Under a drone's hub this part carries a 320 g pack, 53 x 104 x 31 mm, which a 20 mm strap holds and which slides fore and aft for balance. A tether snatch loads it with 9.4 N.

From the hub centre (x right, y rearward, depth below the hub), M3 threads lie at (±12.5, -33) and (±14, 30). Between them hang speed controllers, 30 x 32 mm about (0, -3), with a 10 mm capacitor about (0, 9) that reaches 26.4 mm down; they need air, and wires leave on both sides. Leg brackets 16 mm wide and 6 mm deep, their inner corners cut off by 3.5 mm, run outward from (±19, -22), 25° forward of the x axis, and, deepening, straight back from (0, 22).

An XT60 socket, 8 x 15.5 x 16 mm, has its back at (-36.5, 31.5), 8 mm down, and faces 70° from +x toward the rear. It must resist plugging; its broad sides have recesses 5.5 x 9 mm, 0.7 mm deep, centred 4.5 mm from its back. Make 30 a year.

The capacitor sets the height. I make the holder 29.5 mm deep with a 3 mm floor, and a 1 mm trough under the capacitor leaves it about 1 mm of air.

The base is 54 mm wide to back the pack. Above it the body narrows to 41 mm, and large side windows, open at the top, let the holder pass over wires already soldered and give the controllers air. The strap runs through the sides and over the floor, so the pack hangs on the floor itself. Four posts take long screws up into the hub, with their heads sunk 3.5 mm so that the pack lies flat.

A cheek at the rear left carries a key that fills the XT60 socket's recess. The key takes the plug's push and pull, and a cable tie only holds the socket against it. Reliefs at the top clear the leg brackets. It prints in PETG on its floor, open side up.

CAD program (build123d, mm):

```python
"""Battery holder.

x and y run from the hub centre; z runs up from the holder's underside, 29.5 below the hub.
ARM_BOTTOM, BATTERY_BOTTOM, XT60_AT and what follows from them are heights above the ground.
"""

import math
from build123d import *

UP = (Align.CENTER, Align.CENTER, Align.MIN)
DOWN = (Align.CENTER, Align.CENTER, Align.MAX)
SIDES = (1, -1)
M3_CLEAR = 3.4
INSERT_D, INSERT_LENGTH = 4.0, 4.0
LAYER = 0.25
SLIP = 0.15  # each side of the key in the XT60 socket's recess
PLATE = 4.0
ARM_BOTTOM = 106.0
HUB_BOTTOM = ARM_BOTTOM - PLATE
LOWER_TIP_HALF = 8.0
FLANGE = 6.0
BATTERY = (53.0, 104.0, 31.0)
BATTERY_BOTTOM = 40.5
PAD = (48.0, 50.0, 1.0)
BATTERY_EDGE = 1.5
BATTERY_TOP = BATTERY_BOTTOM + BATTERY[2]
HOLDER_BOTTOM = BATTERY_TOP + PAD[2]
HOLDER_FRONT, HOLDER_REAR = -38.5, 35.0
HOLDER_HALF, HOLDER_NECK, HOLDER_BASE, HOLDER_FLOOR, HOLDER_WALL = 27.0, 20.5, 11.0, 3.0, 2.0
HOLDER_HOLE_X, HOLDER_HOLE_Z, HOLDER_CORNER, HOLDER_BLEND = 22.5, 5.0, 5.0, 6.0
HOLDER_SCREWS = [(s * x, y) for x, y in ((12.5, -33.0), (14.0, 30.0)) for s in SIDES]
HOLDER_POST, HOLDER_BORE, HOLDER_HEAD = 4.0, 6.0, 3.5
STRAP_Y = -10.0
STRAP_WIDTH = 20.0
ESC_Y = -3.0
ESC_SIZE = (30.0, 32.0)
ESC_TAB = (5.0, 6.0)
POWER_Y = ESC_Y + ESC_SIZE[1] / 2 + 2
CAPACITOR_D = 10.0
CAPACITOR_LENGTH = 16.0
TIE_WIDTH = 2.5
TIE_THICK = 1.0
XT60 = (8.0, 15.5, 16.0)
XT60_AT = (-36.5, 31.5, 94.0)
XT60_HEADING = 70
XT60_GRIP = (5.5, 0.7, 9.0)
XT60_GRIP_X = -11.5
CRADLE, CRADLE_TOP, CRADLE_CHEEK = (10.0, 15.0), 3.0, 4.0
FLIP = Rot(180, 0, 0)
MAIN_PLUG = Pos(*XT60_AT) * Rot(0, 0, XT60_HEADING) * Pos(XT60[2], 0)


def outline(corners):
    """A polygon through (x, y) or (x, y, corner radius), anticlockwise."""
    with BuildSketch() as sketch:
        Polygon(*[c[:2] for c in corners], align=None)
        for x, y, *radius in corners:
            if radius:
                fillet(sketch.vertices().sort_by_distance((x, y, 0))[0], radius[0])
    return sketch.sketch


def bridge_steps(ceiling):
    """A slot from wall to wall, then a square: two layers that let an M3 hole in this ceiling print without support."""
    with BuildPart() as steps:
        with BuildSketch():
            add(ceiling)
            Rectangle(ceiling.bounding_box().size.X, M3_CLEAR, mode=Mode.INTERSECT)
        extrude(amount=LAYER)
        Box(M3_CLEAR, M3_CLEAR, 2 * LAYER, align=UP)
    return steps.part


def socket_cradle():
    """The battery socket is tied against this cheek, whose key fills the socket's recess and takes the push and pull of the plug"""
    face, back, low, floor = -XT60[0] / 2, -XT60[0] / 2 - CRADLE[1], -XT60[1] / 2, HOLDER_BOTTOM - XT60_AT[2]
    cheek = outline([(back, floor), (face - (low - floor), floor), (face, low), (face, CRADLE_TOP), (back, CRADLE_TOP)])
    key_low, key_out = -XT60_GRIP[2] / 2, face + XT60_GRIP[1] - 0.1
    key = outline([(face, key_low), (key_out, key_low + key_out - face), (key_out, CRADLE_TOP), (face, CRADLE_TOP)])
    with BuildPart() as cradle:
        extrude(Plane.YZ.offset(XT60_GRIP_X) * cheek, CRADLE[0] / 2, both=True)
        extrude(Plane.YZ.offset(XT60_GRIP_X) * key, XT60_GRIP[0] / 2 - SLIP, both=True)
    return cradle.part


height, length, middle = HUB_BOTTOM - HOLDER_BOTTOM, HOLDER_REAR - HOLDER_FRONT, (HOLDER_REAR + HOLDER_FRONT) / 2
window_from, window_to = STRAP_Y - STRAP_WIDTH / 2 - 1, HOLDER_SCREWS[-1][1] - HOLDER_POST
steps = bridge_steps(Circle(HOLDER_BORE / 2))
cradle = Pos(0, 0, -HOLDER_BOTTOM) * MAIN_PLUG * socket_cradle()
with BuildPart() as holder:
    # a round-cornered neck flares into the base, and both are cut flush at the ends
    with Locations((0, middle)):
        Box(2 * HOLDER_HALF, length + 4 * HOLDER_BLEND, HOLDER_BASE, align=UP)
    with BuildSketch():
        with Locations((0, middle)):
            RectangleRounded(2 * HOLDER_NECK, length + 1, HOLDER_CORNER)
    extrude(amount=height)
    fillet(holder.faces().filter_by(Plane.XY).sort_by(Axis.Z)[1].inner_wires()[0].edges(), HOLDER_BLEND)
    with Locations((0, middle)):
        Box(2 * HOLDER_HALF, length, height, align=UP, mode=Mode.INTERSECT)
    add(cradle)
    # room for the speed controllers, between four screw posts
    with BuildSketch(Plane.XY.offset(HOLDER_FLOOR)):
        with Locations((0, middle)):
            Rectangle(2 * (HOLDER_NECK - HOLDER_WALL), length - 2 * HOLDER_WALL)
        with Locations(*[(x + math.copysign(HOLDER_POST, x), y + math.copysign(HOLDER_POST, y)) for x, y in HOLDER_SCREWS]):
            RectangleRounded(4 * HOLDER_POST, 4 * HOLDER_POST, 3, mode=Mode.SUBTRACT)
    extrude(amount=height, mode=Mode.SUBTRACT)
    # side windows for leads and cooling air, and the strap's way over the floor
    with Locations((0, window_from, HOLDER_BASE)):
        Box(2 * HOLDER_HALF, window_to - window_from, height, align=(Align.CENTER, Align.MIN, Align.MIN), mode=Mode.SUBTRACT)
    with BuildSketch(Plane.XZ.offset(-STRAP_Y)):
        Rectangle(2 * HOLDER_HALF, HOLDER_BASE, align=(Align.CENTER, Align.MIN))
        with Locations((0, HOLDER_FLOOR)):
            RectangleRounded(BATTERY[0], 4 * HOLDER_FLOOR, BATTERY_EDGE, align=(Align.CENTER, Align.MAX), mode=Mode.SUBTRACT)
    extrude(amount=STRAP_WIDTH / 2 + 1, both=True, mode=Mode.SUBTRACT)
    # a trough keeps the floor clear of the capacitor
    with Locations((0, POWER_Y + ESC_TAB[1] / 2 + 1, HOLDER_FLOOR - 1)):
        Box(CAPACITOR_D - 2, CAPACITOR_LENGTH + 3, 1, align=(Align.CENTER, Align.MAX, Align.MIN), mode=Mode.SUBTRACT)
    # reliefs for the leg sockets' flanges
    with Locations(*[(s * (HOLDER_NECK + 0.5), -26, height - FLANGE - 0.5) for s in SIDES]):
        Box(8, 12, height, align=UP, mode=Mode.SUBTRACT)
    with Locations((0, HOLDER_REAR, height - 2 * FLANGE)):
        Box(2 * LOWER_TIP_HALF + 1, 8, height, align=UP, mode=Mode.SUBTRACT)
    # the way of the battery socket's tie
    with Locations(Pos(0, 0, -HOLDER_BOTTOM) * MAIN_PLUG * Pos(XT60_GRIP_X, -XT60[0] / 2 - CRADLE_CHEEK)):
        Box(TIE_WIDTH + 0.5, TIE_THICK + 0.6, 2 * height, align=(Align.CENTER, Align.MAX, Align.CENTER), mode=Mode.SUBTRACT)
    with Locations(*[Pos(x, y) * FLIP for x, y in HOLDER_SCREWS]):
        CounterBoreHole(M3_CLEAR / 2, HOLDER_BORE / 2, HOLDER_HEAD)
    with Locations(*[(x, y, HOLDER_HEAD) for x, y in HOLDER_SCREWS]):
        add(steps, mode=Mode.SUBTRACT)
    # spare insert holes in both ends; the cheek partly covers the rear left one, which therefore takes no insert
    with Locations(*[Pos(s * HOLDER_HOLE_X, y, HOLDER_HOLE_Z) * Rot(turn, 0, 0) for s in SIDES for y, turn in ((HOLDER_FRONT, 90), (HOLDER_REAR, -90))]):
        Cylinder(INSERT_D / 2, 2 * INSERT_LENGTH, align=DOWN, mode=Mode.SUBTRACT)

result = holder.part
```
